The base joint of a robot arm is driven by a motor through one spur pair and a hollow reducer. We need the larger gear, which sits on the reducer's input shaft. Heights are from that shaft's end face.
- Shaft end: Ø64 outside, Ø46 bore, six M4 threads on Ø55.
- A standing cable sleeve of Ø44 passes through the middle.
- Pinion: module 1.5, 39 teeth, 20° pressure angle, 78 mm away, teeth from −1 to +12. The pair should reduce by 5 to 3.
- The case is bored Ø105.5 round the gear. Its lid is at +13, with a Ø66 recess 3.5 mm deeper.
- Pinion torque: 8.4 N m at peak, at up to 5,250 rpm.
- It runs in fluid grease, which stands at +5 when at rest.
- Our shop can hob and harden teeth but can't grind them.
- Quantity: 300 a year.

A ratio of 5 to 3 on 39 teeth gives 65, and 1.5 × (39 + 65) / 2 = 78 mm confirms the centres. The tips come to Ø100.5, 2.5 mm clear of the case all round.

The peak tooth force is 8,400 / 29.25 = 287 N. The teeth overlap by 12 mm, so that is roughly 287 / (12 × 1.5 × 0.4) = 40 MPa at the root, so strength is ample and wear decides. I hob it in 16MnCr5, case-harden it and grind only the bore and seat. The flanks stay as hardened, so the mesh gets 0.16 mm of backlash, half of it from this gear. The pitch line runs at 16 m/s, well above the usual range of fluid grease, so the noise, the heat and the wear have to be tested.

A Ø64 recess 1.5 mm deep centres the gear on the shaft's end, and six M4 screws clamp it. A grinding wheel can't make a sharp inner corner, and the radius that it leaves would hold the gear off its seat. So the recess's corner has an undercut 0.5 mm wide and 0.2 mm deep in both the wall and the floor, turned before hardening. Between it and the 0.3 mm lead-in, 0.7 mm of the wall is left to centre the gear. The joint lies under the grease, so it is bedded in liquid gasket; the bore's mouth stands 6 mm above the level at rest. In running, the gear throws grease up to the lid, from where it can drip into the bore, so it has to be tested that none runs down the sleeve. The Ø46 bore clears the sleeve by 1 mm. The screw heads stand in the lid's recess.

CAD program (CadQuery, mm):

```python
"""S gear. The reducer stands upside down here: its input shaft's end face, from which the brief counts heights, is at z = 99."""

import math
import cadquery as cq

LEAD_IN = 0.5
BORE_LEAD_IN = 0.3
CLEARANCE = {3: 3.4, 4: 4.5, 5: 5.5, 6: 6.6, 8: 9}

REDUCER_INPUT = (64, 37, 55, 4)  # diameter, depth under the seat, bolt circle, size of its six screws
REDUCER_BORE = 46


class Spur:
    def __init__(self, module, teeth, z0, z1, backlash=0.16):
        self.module = module
        self.teeth = teeth
        self.z0 = z0
        self.z1 = z1
        self.backlash = backlash  # of the mesh; each gear takes half

    def tip(self):
        return self.module * (self.teeth + 2)


PRESSURE_ANGLE = 20
S_SEAT_Z = 62
S_GEAR = Spur(1.5, 65, 97.5, 110)
S_INPUT_Z = S_SEAT_Z + REDUCER_INPUT[1]
UNDERCUT_W, UNDERCUT_DEPTH = 0.5, 0.2  # in the wall and the floor of the recess, so that a grinding wheel can finish both


def involute(angle):
    return math.tan(angle) - angle


def gap_angle(radius, module, teeth, backlash):
    """Half the angle of a tooth gap at that radius."""
    pitch, pressure = module * teeth / 2, math.radians(PRESSURE_ANGLE)
    at_radius = math.acos(min(pitch * math.cos(pressure) / radius, 1))
    return math.pi / (2 * teeth) + backlash / (4 * pitch) - involute(pressure) + involute(at_radius)


def spur_gaps(gear):
    """The tooth gaps as solids. A tooth stands on +x."""
    pitch = gear.module * gear.teeth / 2
    root, tip = pitch - 1.25 * gear.module, pitch + 1.2 * gear.module

    def flank(r, way):
        a = gap_angle(r, gear.module, gear.teeth, gear.backlash)
        return r * math.cos(a), way * r * math.sin(a)

    gap = (
        cq.Workplane("XY", origin=(0, 0, gear.z0))
        .moveTo(*flank(root, 1))
        .threePointArc(flank(pitch, 1), flank(tip, 1))
        .lineTo(*flank(tip, -1))
        .threePointArc(flank(pitch, -1), flank(root, -1))
        .close()
        .extrude(gear.z1 - gear.z0)
        .val()
    )
    return (
        cq.Workplane("XY")
        .polarArray(0, 180 / gear.teeth, 360, gear.teeth)
        .eachpoint(lambda loc: gap.moved(loc))
    )


tip_r, recess_r, bore_r = S_GEAR.tip() / 2, REDUCER_INPUT[0] / 2, REDUCER_BORE / 2

# (radius, z) points: the outer contour upwards, then the inner one downwards
blank = (
    cq.Workplane("XZ")
    .polyline([
        (tip_r - LEAD_IN, S_GEAR.z0),
        (tip_r, S_GEAR.z0 + LEAD_IN),
        (tip_r, S_GEAR.z1 - LEAD_IN),
        (tip_r - LEAD_IN, S_GEAR.z1),
        (bore_r + BORE_LEAD_IN, S_GEAR.z1),
        (bore_r, S_GEAR.z1 - BORE_LEAD_IN),
        (bore_r, S_INPUT_Z + BORE_LEAD_IN),
        (bore_r + BORE_LEAD_IN, S_INPUT_Z),
        # in place of the sharp corner
        (recess_r - UNDERCUT_W, S_INPUT_Z),
        (recess_r + UNDERCUT_DEPTH - UNDERCUT_W, S_INPUT_Z + UNDERCUT_DEPTH),
        (recess_r + UNDERCUT_DEPTH, S_INPUT_Z + UNDERCUT_DEPTH),
        (recess_r + UNDERCUT_DEPTH, S_INPUT_Z + UNDERCUT_DEPTH - UNDERCUT_W),
        (recess_r, S_INPUT_Z - UNDERCUT_W),
        (recess_r, S_GEAR.z0 + BORE_LEAD_IN),
        (recess_r + BORE_LEAD_IN, S_GEAR.z0),
    ])
    .close()
    .revolve(360, (0, 0), (0, 1))
)

screw_holes = (
    cq.Workplane("XY", origin=(0, 0, S_INPUT_Z))
    .polarArray(REDUCER_INPUT[2] / 2, 30, 360, 6)
    .circle(CLEARANCE[REDUCER_INPUT[3]] / 2)
    .extrude(S_GEAR.z1 - S_INPUT_Z)
)

result = blank.cut(screw_holes).cut(spur_gaps(S_GEAR))
```
